- Lies between an aluminium heat sink and five power semiconductors; passes heat and insulates their backs from the sink at up to 400 V.
- Datum: the sink's rear end and the circuit board's top, mm.
- Sink: 108 long; flat face from 3 to 29 high. A fin juts out over the devices, its underside at 29.
- Four devices 16 wide, 4.8 to 25.8 high, centred at 11, 29, 47 and 65; losses 5 to 7 W each.
- One device 30 wide, 8.1 to 28.1 high, centred at 91; loss 18 W.
- Each is clamped by one M3 screw, 19.6 high.
- Placed by hand before the devices; 60,000 a year.

Heat asks for a thin pad, insulation for one that doesn't tear or get pierced. Silicone filled with ceramic on glass cloth, 0.3 thick, does both. Taking 2 W/mK, the 18 W device on its 30 x 20 back warms by 18 x 0.0003 / (2 x 0.0006) = 4.5 K across it.

One strip serves all five devices. Five separate pads would each have to be lined up, and a shifted one would leave live metal near the sink. The strip is cut with a steel-rule die, with 3.2 holes for the M3 screws that also locate it.

It covers the sink's full 108. It starts 0.5 above the board, so it passes 4.3 below the narrow devices, and ends at 28.3. That is 2.5 above them, 0.2 above the tall one and still clear of the fin. Corners are rounded by 1 so they don't lift.

The model, in FreeCAD:

```python
"""Primary pad. The sink's rear end lies at x = -178; y is the height above the circuit board, z the thickness."""

import FreeCAD as App
import Part
from FreeCAD import Vector

SCREW_HOLE = 3.2
PAD_T = 0.3
SINK_H = 30.2
TAB_Z = 19.6
SINKS = {"Primary": (-178, -70, (-160, -104)), "Secondary": (-243, -207, (-236, -214))}  # ends, foot screws
DEVICES = {"D1": ("Bridge", -87), "Q1": ("MOSFET", -113), "D2": ("Boost diode", -131), "Q2": ("MOSFET", -149),
           "Q3": ("MOSFET", -167), "D5": ("Rectifier", -216), "D6": ("Rectifier", -234)}


def devices_on(sink):
    return [x for _, x in DEVICES.values() if SINKS[sink][0] < x < SINKS[sink][1]]


name = "Primary"

start, end, _ = SINKS[name]
holes = [Part.makeCylinder(SCREW_HOLE / 2, PAD_T, Vector(x, TAB_Z, 0)) for x in devices_on(name)]
pad = Part.makeBox(end - start, SINK_H - 2.4, PAD_T, Vector(start, 0.5, 0))
corners = [e for e in pad.Edges if e.BoundBox.ZLength > PAD_T / 2]
pad = pad.makeFillet(1, corners).cut(holes)

result = pad
Part.show(result)
```
